Under a condensing boiler's heat exchanger, this part turns 11 l/s of flue gas, up to 86 °C, forward to a rising duct and collects acid condensate. Measured from the centre of its top joint (x right, y toward the wall), gas enters through 184 x 48 mm and leaves upward round (56, -89) by a 73 mm duct; a cover with ribs hanging 14 down closes the top for good, and six M5 screws pass up at (±106, ±22) and (-11, ±38) inside 8 mm steel sleeves. A hose of 18 mm bore comes up to 49 below the joint at (34, -86) and needs 18 of overlap, and an M10 x 1 temperature sensor, 19 long, screws in from the right against a face at (101, -75), 22 down. We need 100,000 a year.

Warm acid water rules out plain steel, so this is an injection moulding in PP-GF30, whose glass keeps the flange stiff when hot. It leaves the mould upward, with 1.5 degrees of draft and 2.5 mm walls.

The basin follows the gas: a 184 x 48 mm trough with a leg 72 wide running forward under the duct. It is 45 deep outside. Under the cover's ribs 28.5 mm of height remains, about 2,000 mm², so the gas passes at some 5.5 m/s.

The 3 mm flange has 8.2 mm holes that clear the sleeves, so the screws do not squeeze the plastic.

A spigot 22 long and 18.8 across at its root stretches the hose to a tight fit. The sensor's boss is formed by a slide and tapped afterwards; it puts the sensor's tip about 9 mm into the gas.

The model, in CadQuery:

```python
"""Sump."""

from math import radians, tan
import cadquery as cq

FLUE = (0, -155)  # 60/100 concentric flue
M10 = (10, 1, 9)
HEAT_X = -56
HEAT_Y = -66
CHAMBER = (184, 48)
HEAT_FLANGE = (230, 92)
FLANGE_SCREWS = [(-106, -22), (-106, 22), (-11, 38), (106, 22), (106, -22), (-11, -38)]
SUMP_DEPTH = 45
SUMP_WALL = 2.5
SUMP_FLANGE_T = 3
SLEEVE_D = 8
FLUE_LOCAL = (FLUE[0] - HEAT_X, FLUE[1] - HEAT_Y)
FLUE_SENSOR = (CHAMBER[0] / 2 + 9, -75, -22)
TRAP = (-12, -152)
HOSE_X = -22
SPIGOT = 22


def turned(*profile):
    """A solid of revolution about z, from (radius, z) corners."""
    return cq.Workplane("XZ").polyline(profile).close().revolve(360, (0, 0, 0), (0, 1, 0))


def post(d, z0, z1, draft=0):
    """A round boss or core pin, d across at z0, that narrows toward z1."""
    return turned((0, z0), (d / 2, z0), (d / 2 - abs(z1 - z0) * tan(radians(draft)), z1), (0, z1))


def sunk(outline, depth, draft):
    """An outline at z = 0, sunk to depth with draft."""
    return outline.extrude(depth, taper=draft).mirror("XY")


def sump_outline(size, leg, radius):
    """Under the exchanger, with a leg forward under the flue."""
    x, y = size[0] / 2, size[1] / 2
    left, right = FLUE_LOCAL[0] - leg / 2, FLUE_LOCAL[0] + leg / 2
    front = FLUE_LOCAL[1] - leg / 2
    points = [(x, y), (-x, y), (-x, -y), (left, -y), (left, front), (right, front)]
    if right < x:  # otherwise the leg is flush with the side
        points += [(right, -y), (x, -y)]
    wire = cq.Wire.makePolygon([cq.Vector(*p) for p in points], close=True)
    wire = wire.fillet2D(radius, wire.Vertices())
    return cq.Workplane("XY").newObject([wire]).toPending()


SUMP_LEG, COVER_WIDTH = 2 * (CHAMBER[0] / 2 - FLUE_LOCAL[0]), 86
SUMP_DRAIN = (HOSE_X - HEAT_X, TRAP[1] - HEAT_Y)
HOSE_BORE = 18


def sump_moulding():
    sump = sunk(sump_outline(CHAMBER, SUMP_LEG, 8).offset2D(SUMP_WALL), SUMP_DEPTH, 1.5)
    sump = sump.faces("<Z").edges().fillet(2 + SUMP_WALL)
    sump = sump.union(sunk(sump_outline(HEAT_FLANGE, COVER_WIDTH, 4), SUMP_FLANGE_T, 1.5))

    # boss for the flue thermistor
    boss = turned((0, 0), (7.3, 0), (7.5, 10), (0, 10))
    sump = sump.union(boss.rotate((0, 0, 0), (0, 1, 0), -90).translate(FLUE_SENSOR))

    room = sunk(sump_outline(CHAMBER, SUMP_LEG, 8), SUMP_DEPTH - SUMP_WALL, 1.5)
    sump = sump.cut(room.faces("<Z").edges().fillet(2))

    drain = (*SUMP_DRAIN, 0)
    sump = sump.union(post(HOSE_BORE + 0.8, -SUMP_DEPTH, -SUMP_DEPTH - SPIGOT, 0.6).translate(drain))
    sump = sump.cut(post(HOSE_BORE - 3.6, SUMP_WALL - SUMP_DEPTH, -SUMP_DEPTH - SPIGOT, 0.6).translate(drain))

    screws = cq.Workplane("XY").pushPoints(FLANGE_SCREWS).circle((SLEEVE_D + 0.2) / 2).extrude(-5)
    return sump.cut(screws)


blank = sump_moulding()
sensor_hole = cq.Workplane("YZ", origin=FLUE_SENSOR).circle(M10[0] / 2).extrude(-12.5)

result = blank.cut(sensor_hole)
```
